Behind the finger gap of a handleless drawer cabinet runs a rail, one per bay and two per cabinet, so 2,000 a year. It closes the view into the cabinet, stops the fingertips and helps to carry the worktop.

Take the cabinet's underside as z 0 and its front plane as f 0, counting backward. The bay is 773 mm wide between two uprights. Both have 8 mm holes at f 31, z 275 and 350. In the end panel they are 13 deep; in the 18 mm centre upright they go through to the matching rail beyond. The worktop's bed is at z 390. The drawer front's back face is 1.5 mm in front of f 0, its top edge at z 267. The drawer box behind it reaches z 208. Fingers need at least 18 mm behind the front.

Someone of 100 kg may lean on the worktop at mid-bay. Wet hands touch the lower edge.

Wet fingers, a clear view to block and a person's weight ask for a deep, narrow beam. I use 18 mm plywood on edge, 773 long and 171 high, with room for a 1 mm edge band underneath.

Centred on the holes, its face lies 22 mm behind the front plane, which gives fingers 23.5 mm. The banded lower edge is at z 218. That is 49 mm below the top of the drawer front, so the gap shows only rail when seen level, and 10 mm above the drawer box. The view down is what sets this height. A 139 mm board is strong enough but ends at z 250, and anyone who looks down more steeply than 36° (17 mm in 23.5 mm) sees under it into the drawer. The 171 mm board blocks the view up to 64° (49 mm in 23.5 mm). Steeper than that, an eye close to the front still catches a sliver of the drawer; even a rail that touched the box would only block 68°.

The basin's trap, 177 mm tall, goes in from the front through the 200 mm between the cabinet's bottom board and the rail. I ask for the assembly order to say that it goes in low and is raised behind the rail, before its outlet passes over the lower rear rail.

If the rail carries the whole 981 N at mid-span, the stress is (981 × 773 / 4) / (18 × 171² / 6) = 2.2 MPa, low for plywood.

Each end has two 8 mm holes, 29 deep. The same depth suits a 40 mm dowel into the end panel and a 60 mm one through the centre upright, so the rail fits either bay.

CAD program (CadQuery, mm):

```python
"""Grip rail.

The origin is at mid-length and mid-thickness, on the underside of the edge band:
z 0 here is z 218 in the cabinet, y 0 is f 31, and y counts backward.
"""

import cadquery as cq

WIDTH = 1600
BOARD = 18
BAND = 1
GRIP_H = 172  # with the band; deep enough to block the view down into the drawer
INNER_W = WIDTH - 2 * BOARD
BAY = (INNER_W - BOARD) / 2
DOWEL_D = 8
EDGE_DEEP = 29
GRIP_DOWELS = (57, 132)  # z 275 and 350 in the cabinet

part = cq.Workplane("XY", origin=(0, 0, BAND)).box(
    BAY, BOARD, GRIP_H - BAND, centered=(True, True, False)
)

for s in (-1, 1):
    holes = (
        cq.Workplane("YZ", origin=(s * BAY / 2, 0, 0))
        .pushPoints([(0, up) for up in GRIP_DOWELS])
        .circle(DOWEL_D / 2)
        .extrude(-s * EDGE_DEEP)
    )
    part = part.cut(holes)

result = part
```
